- The neck closes the front of a camera carrier and holds the spindle on which the camera head rotates.
- Datum: the carrier's front face on the spindle's axis; forward and up are positive.
- Carrier: 52 mm wide, from 23 below to 37 above. Its opening is 34 mm wide, from -17 to +30, with 8.5 mm corners, and an O-ring lies round it in the carrier's face. Four through-holes for M3 screws from behind: (±21.5, -18.2) and (±19.5, 32.5).
- Spindle bearings 17 x 30 x 7, at -12 to -5 and +1 to +8; lip seal 30 x 37 x 4, at +10 to +14. The turning head begins at +15.
- A plate behind carries the gearmotor, its axis 19.0 mm above the spindle's. The gears need that distance held. The pinion's 4.8 mm hub reaches forward to -9.2.
- Load: 150 N across the head, 101 mm ahead.
- Gas at 1 bar inside, sewage outside; 200 a year.

With the bearings only 13 mm apart, 150 N at 101 mm puts 150 × 109.5/13 = 1.26 kN on the front one. Both seats therefore sit in one solid piece, milled from 6061 plate.

A 6 mm flange covers the carrier's O-ring and has the threads for the four screws from behind. Behind it a plug fills the carrier's opening with 0.05 mm of play a side and locates the neck. In front, a 42 mm boss carries the seal.

The bore steps from 37 mm for the seal to 29.98 mm for the front bearing. A 27 mm bore between the bearings leaves each a 1.5 mm shoulder. The rear seat is 0.1 mm deeper than its bearing. The second set-up is centred on that middle bore, which keeps both seats in line.

Two reamed dowel holes in the rear face hold the gears' centre distance, and two M3 threads only clamp the motor's plate. A 6 mm pocket makes room for the pinion's hub.

The part in build123d (millimetres):

```python
"""Neck. Closes the carrier and holds the spindle's bearings and seal.

Forward is +z, which the code calls UP; the carrier's own up is +y.
"""

from build123d import *

LEFT = (1, 0, 0)
AFT = (0, 1, 0)
DOWN = (0, 0, -1)
UP = (0, 0, 1)
BOTH = (1, -1)
PITCH = {1.6: 0.35, 2: 0.4, 2.5: 0.45, 3: 0.5, 4: 0.7, 5: 0.8}
LEAD_IN = 0.4
END_FLOAT = 0.2
SHELL_FIT = 0.02
CARRIER_HALF = 26
CARRIER_TOP = 37
CARRIER_BOTTOM = -23
ROOM_HALF = 17
ROOM_TOP = 30
NECK_SCREWS = [(s * x, z) for x, z in ((21.5, -18.2), (19.5, 32.5)) for s in BOTH]
NECK_T = 6
NECK_R = 21
NECK_END = 14
SPINDLE_BEARING, SPINDLE_BEARING_S, SPINDLE_SEAL = (17, 30, 7), (-12, 1), (30, 37, 4)  # 6903
NECK_BORE = 27
ROTATE_M = 0.4
ROTATE_PINION_TEETH = 15
ROTATE_TEETH = 80
ROTATE_CENTRES = ROTATE_M * (ROTATE_PINION_TEETH + ROTATE_TEETH) / 2
PLATE_SCREWS, PLATE_DOWELS = [(s * 10.8, 23.5) for s in BOTH], [(s * 12.5, 16) for s in BOTH]


def at(point, way=UP, x_dir=None):
    """A place whose z axis points that way."""
    return Location(Plane(origin=point, z_dir=way, x_dir=x_dir or (AFT if way[0] else LEFT)))


def outline(*corners):
    """A polygon; a third number rounds that corner."""
    flat = [c[:2] for c in corners]
    turn = sum(a[0] * b[1] - a[1] * b[0] for a, b in zip(flat, flat[1:] + flat[:1]))
    with BuildSketch() as sketch:
        Polygon(*(flat if turn > 0 else flat[::-1]), align=None)
        for x, y, radius in (c for c in corners if len(c) == 3):
            fillet(sketch.vertices().sort_by_distance((x, y, 0))[0], radius)
    return sketch.sketch


def oblong(half, y0, y1, radius):
    return outline((-half, y0, radius), (half, y0, radius), (half, y1, radius), (-half, y1, radius))


def prism(shape, plane, amount, mode=Mode.ADD, both=False):
    """Extrudes a sketch from that plane."""
    extrude(plane * shape, amount, dir=plane.z_dir, both=both, mode=mode)


def holes(points, way, d, depth):
    add([Solid.make_cylinder(d / 2, depth, Plane(at(p, way))) for p in points], mode=Mode.SUBTRACT)


def cones(points, way, large, small):
    add([Solid.make_cone(large / 2, small / 2, (large - small) / 2, Plane(at(p, way))) for p in points], mode=Mode.SUBTRACT)


def seats(points, way, d, depth):
    """Bores with a lead-in."""
    holes(points, way, d, depth)
    cones(points, way, d + 2 * LEAD_IN, d - LEAD_IN)


def tapped(points, way, d, reach):
    """Blind threads for screws that reach so far in; the tap goes past the tip, and the drill past the tap."""
    spare = round(1.5 * PITCH[d] + 0.15, 1)
    holes(points, way, d, reach + spare)
    holes(points, way, d - PITCH[d], reach + 2 * spare)


def reamed(points, way, d, depth):
    """Blind holes for dowels; the drill goes past the reamer."""
    holes(points, way, d, depth)
    holes(points, way, round(d - 0.2, 1), depth + 0.6)


def carrier_room(more=0.0):
    return oblong(ROOM_HALF + more, -ROOM_HALF - more, ROOM_TOP + more, 8.5 + more)


def disc(r, centre=(0, 0)):
    with BuildSketch() as sketch:
        with Locations(centre):
            Circle(r)
    return sketch.sketch


def carrier_section():
    flank = [(CARRIER_HALF - 4, CARRIER_BOTTOM), (CARRIER_HALF, CARRIER_BOTTOM + 4), (CARRIER_HALF, CARRIER_TOP - 5), (CARRIER_HALF - 5, CARRIER_TOP)]
    return outline(*flank, *[(-x, z) for x, z in flank[::-1]])


(rear, front), seat, width = SPINDLE_BEARING_S, SPINDLE_BEARING[1] - SHELL_FIT, SPINDLE_BEARING[2]
with BuildPart() as part:
    prism(carrier_section(), Plane.XY, NECK_T)
    chamfer(part.edges().group_by(Axis.Z)[-1], 1.5)
    prism(disc(NECK_R), Plane.XY, NECK_END)
    prism(carrier_room(-0.05), Plane.XY, rear)
    chamfer(part.edges().group_by(Axis.Z)[0], 0.5)
    seats([(0, 0, NECK_END)], DOWN, SPINDLE_SEAL[1], SPINDLE_SEAL[2])
    seats([(0, 0, NECK_END - SPINDLE_SEAL[2])], DOWN, seat, NECK_END - SPINDLE_SEAL[2] - front)
    seats([(0, 0, rear)], UP, seat, width + END_FLOAT / 2)
    holes([(0, 0, rear)], UP, NECK_BORE, front - rear)
    holes([(x, y, 0) for x, y in NECK_SCREWS], UP, 3, NECK_T)
    holes([(0, ROTATE_CENTRES, rear)], UP, 6, 3.5)  # room for the pinion's hub
    tapped([(x, y, rear) for x, y in PLATE_SCREWS], UP, 3, 7.5)
    reamed([(x, y, rear) for x, y in PLATE_DOWELS], UP, 2.98, 5)

result = part.part
```
